- Closes an 18 mm slot along a linear module while a carriage passes beneath it.
- Datum: y from the module's far end, h from its base, x from the slot's centre; mm.
- Magnets 3 wide line both sides of the slot, tops at h 42, y 7.5 to 163.5.
- Far landing: h 39.5, inside the 18 mm slot. Clamp 17 x 7.4 at y 8.3, screws M2.5 at x ±4.5.
- Drive landing: h 39.5, 37.6 wide, y 163.5 to 174.5. Clamp 37 x 7.4 at y 170.5, screws at x ±15.
- The carriage lifts it over a guide of 40 mm radius, crown at h 49.8, and down again at 16°. The guide's centre travels from y 58.5 to 127.5.
- 9.6 million passes a year in dry dust; 1,500 strips a year.

The magnets have to pull it flat and every pass bends it, so it must be magnetic, springy and thin: hard 301 stainless, 0.15 mm. Round a 40 mm radius it strains 0.15 / 80 = 0.19% and springs back. The arch is therefore elastic and travels with the carriage. Only the end cranks are formed. Life over so many passes still has to be tested.

At 23 mm wide it overlaps each magnet by 2.5 mm. Both ends step down 2.5 mm to their landings, with 1 mm inside radii.

The far end must drop between the slot's sides, so its first 10 mm narrow to 17 mm, with two 2.9 mm holes for the clamp's screws. The drive end drops beyond the magnets and keeps its full width. It has no holes: its clamp's screws stand outside it, so the strip can be drawn taut and then clamped.

The part in FreeCAD (millimetres):

```python
"""Dust strip."""

import FreeCAD as App
import Part
from FreeCAD import Vector
from math import cos, radians, sin, tan

STROKE = 50
RAIL_L = STROKE + 106
BODY_TOP = 42
END_L = 7.2
END_GAP = 0.3
DRIVE_L = 11
TENON_TOP = 39.5
RAIL_Y = END_L + END_GAP
RAIL_END = RAIL_Y + RAIL_L
PLATE_Y = RAIL_END + DRIVE_L
HOME_Y = RAIL_END - 48  # the carriage's middle
CAR_TOP = 54
STRIP_W, STRIP_T, TAB_W, TAB_L, TAIL_L = 23, 0.15, 17, 10, 2.7
CRANK_R, CRANK_RUN, CRANK_PLAY = 1, 1.5, 0.8  # the drive end slides under its clamp, so the strip is laid taut and then clamped
ARCH_TOP, ARCH_R, ARCH_SLOPE = 49.8, 40, 16  # the line that the strip takes over its guide
CLAMP_L = 7.4
END_CLAMP_X = 4.5
END_CLAMP_Y = 8.3
DRIVE_CLAMP_Y = PLATE_Y - 4
CLEAR = {2.5: 2.9, 3: 3.4, 4: 4.5}


def both(v):
    return (-v, v)


def strip_path():
    """Corners (y, height, radius) of the strip's underside: cranked down under each clamp, sprung over the carriage."""
    end, drive = END_CLAMP_Y + CLAMP_L / 2 + CRANK_PLAY, DRIVE_CLAMP_Y - CLAMP_L / 2 - CRANK_PLAY
    apex = ARCH_TOP + ARCH_R / cos(radians(ARCH_SLOPE)) - ARCH_R
    foot = (apex - BODY_TOP) / tan(radians(ARCH_SLOPE))
    return [
        (END_CLAMP_Y - TAIL_L, TENON_TOP, 0), (end, TENON_TOP, CRANK_R + STRIP_T), (end + CRANK_RUN, BODY_TOP, CRANK_R),
        (HOME_Y - foot, BODY_TOP, ARCH_R), (HOME_Y, apex, ARCH_R), (HOME_Y + foot, BODY_TOP, ARCH_R),
        (drive - CRANK_RUN, BODY_TOP, CRANK_R), (drive, TENON_TOP, CRANK_R + STRIP_T), (DRIVE_CLAMP_Y + TAIL_L, TENON_TOP, 0),
    ]


def strip_line(path, lift):
    """Edges of the path with its corners rounded, shifted square to itself by lift, and the line's two ends."""
    corners = [Vector(-STRIP_W / 2, y, z) for y, z, r in path]
    first = corners[0] + Vector(0, 0, lift)
    last = corners[-1] + Vector(0, 0, lift)
    edges = []
    at = first
    for i in range(1, len(path) - 1):
        corner, r = corners[i], path[i][2]
        back = (corners[i - 1] - corner).normalize()
        ahead = (corners[i + 1] - corner).normalize()
        inward = (back + ahead).normalize()
        half = back.getAngle(ahead) / 2
        centre = corner + inward * (r / sin(half))
        # a bend with its centre above the strip is tighter on the upper side
        scale = (r - lift if inward.z > 0 else r + lift) / r
        start = centre + (corner + back * (r / tan(half)) - centre) * scale
        middle = centre - inward * (r * scale)
        end = centre + (corner + ahead * (r / tan(half)) - centre) * scale
        edges.append(Part.makeLine(at, start))
        edges.append(Part.Arc(start, middle, end).toShape())
        at = end
    edges.append(Part.makeLine(at, last))
    return edges, first, last


path = strip_path()
under, under_first, under_last = strip_line(path, 0)
over, over_first, over_last = strip_line(path, STRIP_T)
outline = Part.Wire(
    under + [Part.makeLine(under_last, over_last)] + over[::-1] + [Part.makeLine(over_first, under_first)]
)
strip = Part.Face(outline).extrude(Vector(STRIP_W, 0, 0))

# the far end narrows to drop between the slot's sides
notch_w = (STRIP_W - TAB_W) / 2
cuts = [Part.makeBox(notch_w, TAB_L, CAR_TOP, Vector(x, path[0][0], 0)) for x in (-STRIP_W / 2, TAB_W / 2)]
cuts += [Part.makeCylinder(CLEAR[2.5] / 2, CAR_TOP, Vector(x, END_CLAMP_Y, 0)) for x in both(END_CLAMP_X)]
strip = strip.cut(cuts)

result = strip
Part.show(result)
```
